A rivet gun's spring-loaded handles need holding shut in a toolbox, by something a thumb can flick off. On the fixed handle there is a soft lug, 12 mm wide, with a 1.9 mm hole through it. Taking that hole's axis as datum, the back of the moving handle's grip lies 38 mm away at a level 5 mm above the axis. The grip is 22.8 mm wide. Below that level a 17 mm wide tongue stands out to nearly 40 mm.

The handle pushes outwards with 4 N. Squeezing it brings its tip 3.5 mm towards the lug, and the latch must then pass the tongue and swing 80° clear. It is fitted last, without tools, to 50,000 guns a year, and must not rust.

With only 4 N to hold, a bent wire loop does the whole job: hinge, arms and catch in one piece. I use 1.6 mm spring steel wire, which turns freely in the 1.9 mm hole. The two ends point inwards and stop 3 mm apart, so each sits 4.5 mm deep in the lug. To fit the latch, the arms are spread over the lug and let go.

The arms leave the lug close in and then widen to 24.4 mm inside, which clears the grip by 0.8 mm a side. At the far end the cross bar is turned up 5 mm, so it lies on the grip's back above the tongue. Its centre is 39 mm from the hinge. The tongue blocks it until the handle is squeezed.

All bends have a 2 mm centreline radius, so the wire former needs one tool. Nickel plating follows, with baking to drive out hydrogen, which would embrittle spring wire.

CAD program (FreeCAD, mm):

```python
"""Latch."""

from math import sin, sqrt, tan
import FreeCAD as App
import Part
from FreeCAD import Vector

BOW_R, BOW_X, BOW_Z = 260, 59, 36  # the arc of the web under the grip, and its outermost point
BOW_CENTRE = (BOW_X - BOW_R, BOW_Z)
LUG = (22, 14)
SLEEVE_WALL = 1.8
LATCH_WIRE, LATCH_R = 1.6, 2
BAR_RISE = 5  # the cross bar is turned up, and lies on the back of the lever's grip
BAR_X = BOW_CENTRE[0] + sqrt((BOW_R + SLEEVE_WALL + LATCH_WIRE / 2) ** 2 - (BOW_Z - LUG[1] - BAR_RISE) ** 2) - LUG[0]
LATCH_HALF = [(0, 1.5, 0), (0, 7.5, 0), (11.5, 7.5, 0), (17.5, 13, 0), (36.5, 13, 0), (BAR_X, 13, BAR_RISE)]
LATCH_PATH = LATCH_HALF + [(x, -y, z) for x, y, z in reversed(LATCH_HALF)]


def fillet_polyline(points, radius):
    """A wire through the points, with its corners rounded."""
    points = [Vector(*p) for p in points]
    edges = []
    start = points[0]
    for before, corner, after in zip(points, points[1:], points[2:]):
        u = (before - corner).normalize()
        v = (after - corner).normalize()
        half = u.getAngle(v) / 2
        arc_start = corner + u * (radius / tan(half))
        arc_mid = corner + (u + v).normalize() * (radius / sin(half) - radius)
        arc_end = corner + v * (radius / tan(half))
        edges.append(Part.LineSegment(start, arc_start).toShape())
        edges.append(Part.Arc(arc_start, arc_mid, arc_end).toShape())
        start = arc_end
    edges.append(Part.LineSegment(start, points[-1]).toShape())
    return Part.Wire(edges)


path = fillet_polyline(LATCH_PATH, LATCH_R)
profile = Part.Wire(Part.Circle(Vector(*LATCH_PATH[0]), Vector(0, 1, 0), LATCH_WIRE / 2).toShape())
latch = path.makePipeShell([profile], True, False)

result = latch
Part.show(result)
```
